Backbone of a plate robot's arm, 400 yearly. x from turning axis, y across, z from arm's underside.

- Carriage: full width up to x = 76; its tongue fills y > 0 up to x = 106. M4 threads: x 84/98, z 10/52; 4 mm dowels: x 91, z 20/42.
- Sheet cover, inside: y ±13, z 0–62.2, x to 271; 4 mm pins at x 119/149, z 37.
- Lid on −y: M2.5 at x 166/258, z 4.3/57.7.
- Cable: six 1.2 mm cores side by side, centred z 31, from the carriage under the lid to the connector.
- Grip motor: 20 square, x 118–156, centred y −2.7, z 39. Its drive, 12 mm round, runs on to x 216; a flat link joins it to the crank's lever. Bracket seat y 10.3; M2.5 at x 172, z 30/48. Connector: M2.5, x 156, z 17.
- Crank, x 254: 8 mm bushes from z 0 and 31; lever above, screws needing a driver from above at (254, 0) and (259.2, −7.4).
- Guide pin, x 232: ball bushes 10 × 30 in all.
- Sensing pin: 4 mm, x 209. Switch seat y 8.8; M2 at x 204.3/213.8, z 16.4.
- Gripper, below: M2.5 at x 254 ± 12.6, y ±9.5.

Load: 75 N at x 254, if the arm is driven onto something.

Crank, guide pin, switch and motor all take their places from this part, so one block of 6061 carries them, milled mostly from its open −y side. A bent sheet frame could not give the ball bushes a bore 30 mm deep.

The motor room leaves rails 8.5 mm high at top and bottom and a web of 2.7 mm. At its inner end 75 N gives 75 × 143 / 10,950 = 1 MPa; the parts' room decides, not strength. At the tip a solid nose 31 mm high stays standing, which gives the crank's two bushes their spacing and the ball bushes their 30 mm bore. Pocket corners have 3.2 mm radii for a 6 mm cutter.

Towards the carriage half the width is cut away for a 30 mm lap. One dowel hole is round, the other a slot, so the pair cannot fight. Two 5.5 mm holes in the top rail pass the driver. Edges on the cover's side have 0.8 mm chamfers to clear its bends.

CAD program (CadQuery, mm):

```python
"""Arm spine."""

import math
import cadquery as cq

REACH = 254
DOWEL_SLIP = 4.03
DOWEL_SLOT = 1
BEAM_W = 26
BEAM_H = 62
SKIN_T = 1
ARM_TIP = 272
ARM_SCREWS_X, ARM_SCREW_EDGE = (71, 166, 258), 4.3
COVER_PINS = [(119, 37), (149, 37)]
BEAM_CHAMFER = 0.8
LAP_X, LAP_L = 76, 30
LAP_SCREWS = [(LAP_X + x, z) for x in (8, 22) for z in (10, BEAM_H - 10)]
LAP_DOWELS = [(LAP_X + 15, 20), (LAP_X + 15, BEAM_H - 20)]
CABLE_WAY_W = 11
CABLE_WAY_DEEP = 1.5
RAIL, WEB, ROOM_BACK, TIP_WALL, ROOM_R = 8.5, 2.7, 111, 4, 3.2
NOSE_X, NOSE_H = 224, 31
GRIP_X = 156
GRIP_Z = 39
GRIP_MOUNT_SCREW_X = 16
GRIP_MOUNT_PITCH = 18
SOCKET_AT = (156, 17)
SWITCH_HOLES = 9.5
SWITCH_Z = 16.4
SWITCH_PAD_X, SWITCH_PAD_Y = 195, 8.8
GRIP_SCREWS = [(x, y) for x in (-12.6, 12.6) for y in (-9.5, 9.5)]
SWING = 35
CRANK_BUSH = (8, 6, 12, 1)  # outside, length, flange, its thickness
LEVER_R = 9
SENSE_X = -45
SENSE_STEM = 4
GUIDE_PIN_X, GUIDE_PIN_D, GUIDE_BUSH = -22, 5, (10, 15)  # place from the crank, diameter, and each of its two ball bushes: outside, length
PRESS = 0.02  # half of it is the ball bushes' play in their bore
PITCH = {2: 0.4, 2.5: 0.45, 3: 0.5, 4: 0.7, 6: 1}
CLEAR = {2: 2.4, 2.5: 2.9, 3: 3.4, 4: 4.5, 6: 6.6}


def polar(r, angle):
    return r * math.cos(math.radians(angle)), r * math.sin(math.radians(angle))


def tap(part, places, m, depth):
    """A blind thread, with its tap drill two pitches deeper."""
    part = part.pushPoints(places).hole(m, depth)
    return part.pushPoints(places).hole(m - PITCH[m], depth + 2 * PITCH[m])


ARM_SCREWS = [(x, z) for x in ARM_SCREWS_X for z in (ARM_SCREW_EDGE, BEAM_H - ARM_SCREW_EDGE)]
SWITCH_AT = (REACH + SENSE_X, SWITCH_Z)
SWITCH_SCREWS = [(SWITCH_AT[0] + side * SWITCH_HOLES / 2, SWITCH_AT[1]) for side in (-1, 1)]
GRIP_MOUNT_SCREWS = [(GRIP_X + GRIP_MOUNT_SCREW_X, GRIP_Z + side * GRIP_MOUNT_PITCH / 2) for side in (-1, 1)]
GRIPPER_SCREWS = [(REACH + x, y) for x, y in GRIP_SCREWS]
LEVER_PIN = (REACH + polar(LEVER_R, SWING - 90)[0], polar(LEVER_R, SWING - 90)[1])

DRIVER_HOLE = 5.5

end, top, r = ARM_TIP - SKIN_T - 0.3, BEAM_H - RAIL, ROOM_R
pad, inner = SWITCH_PAD_X, end - TIP_WALL

# the open side has x along the arm and z up; its normal is -y
side = cq.Workplane("XZ", origin=(0, -BEAM_W / 2, 0))
roof = cq.Workplane("XY", origin=(0, 0, BEAM_H))
underside = cq.Workplane(cq.Plane(origin=(0, 0, 0), xDir=(1, 0, 0), normal=(0, 0, -1)))

# the edges of the beam's +y face clear the bends of the arm cover
spine = (
    cq.Workplane("XY", origin=(LAP_X + 0.2, -BEAM_W / 2, 0))
    .box(end - LAP_X - 0.2, BEAM_W, BEAM_H, centered=False)
    .faces(">Y")
    .edges()
    .chamfer(BEAM_CHAMFER)
)
lap = cq.Workplane("XY", origin=(LAP_X, 0, 0)).box(LAP_L + 0.2, BEAM_W, BEAM_H, centered=False)

motor_room = (
    cq.Workplane("XZ", origin=(0, -BEAM_W / 2, 0))
    .polyline([(ROOM_BACK, RAIL), (pad, RAIL), (pad, NOSE_H), (inner, NOSE_H), (inner, top), (ROOM_BACK, top)])
    .close()
    .extrude(-(BEAM_W - WEB))
    .edges("|Y")
    .filter(lambda e: math.hypot(e.Center().x - pad, e.Center().z - NOSE_H) > 1)
    .fillet(r)
)
switch_room = (
    cq.Workplane("XZ", origin=(0, -BEAM_W / 2, 0))
    .polyline([(pad - 8, RAIL), (NOSE_X, RAIL), (NOSE_X, NOSE_H + 8), (pad - 8, NOSE_H + 8)])
    .close()
    .extrude(-(BEAM_W / 2 + SWITCH_PAD_Y))
    .edges(">X and <Z")
    .fillet(r)
)
way_x0, way_x1 = LAP_X - 5, ROOM_BACK + 5
cable_way = (
    cq.Workplane("XZ", origin=(0, -BEAM_W / 2, 0))
    .center((way_x0 + way_x1) / 2, BEAM_H / 2)
    .rect(way_x1 - way_x0, CABLE_WAY_W)
    .extrude(-CABLE_WAY_DEEP)
    .edges("|Y")
    .fillet(3.2)
)
spine = spine.cut(lap).cut(motor_room).cut(switch_room).cut(cable_way)

spine = (
    spine.copyWorkplane(side)
    .pushPoints(LAP_SCREWS)
    .cboreHole(CLEAR[4], 8, 4.5, BEAM_W / 2)
    .pushPoints(LAP_DOWELS[:1])
    .hole(DOWEL_SLIP, BEAM_W / 2)
    .pushPoints(LAP_DOWELS[1:])
    .slot2D(DOWEL_SLOT + DOWEL_SLIP, DOWEL_SLIP, 90)
    .cutBlind(-BEAM_W / 2)
)
spine = tap(spine, ARM_SCREWS[2:], 2.5, 5)

# through the floors of the rooms
spine = (
    spine.pushPoints(SWITCH_SCREWS)
    .hole(2)
    .pushPoints([SOCKET_AT, *GRIP_MOUNT_SCREWS])
    .hole(2.5)
    .pushPoints(COVER_PINS)
    .hole(CLEAR[4])
)

spine = spine.copyWorkplane(roof).pushPoints([(REACH, 0), LEVER_PIN]).hole(DRIVER_HOLE, RAIL)  # for the driver

guide = [(REACH + GUIDE_PIN_X, 0)]
spine = (
    spine.copyWorkplane(underside)
    .pushPoints([(REACH, 0)])
    .hole(CRANK_BUSH[0], NOSE_H)
    .pushPoints(guide)
    .hole(GUIDE_PIN_D + 0.5, NOSE_H)
    .pushPoints(guide)
    .cskHole(GUIDE_BUSH[0] + PRESS / 2, GUIDE_BUSH[0] + 0.6, 90, 2 * GUIDE_BUSH[1])  # H7; the arm cover shuts the bushes in
    .pushPoints([(REACH + SENSE_X, 0)])
    .hole(SENSE_STEM + 0.3, RAIL)
)
spine = tap(spine, GRIPPER_SCREWS, 2.5, 7.5)

result = spine
```
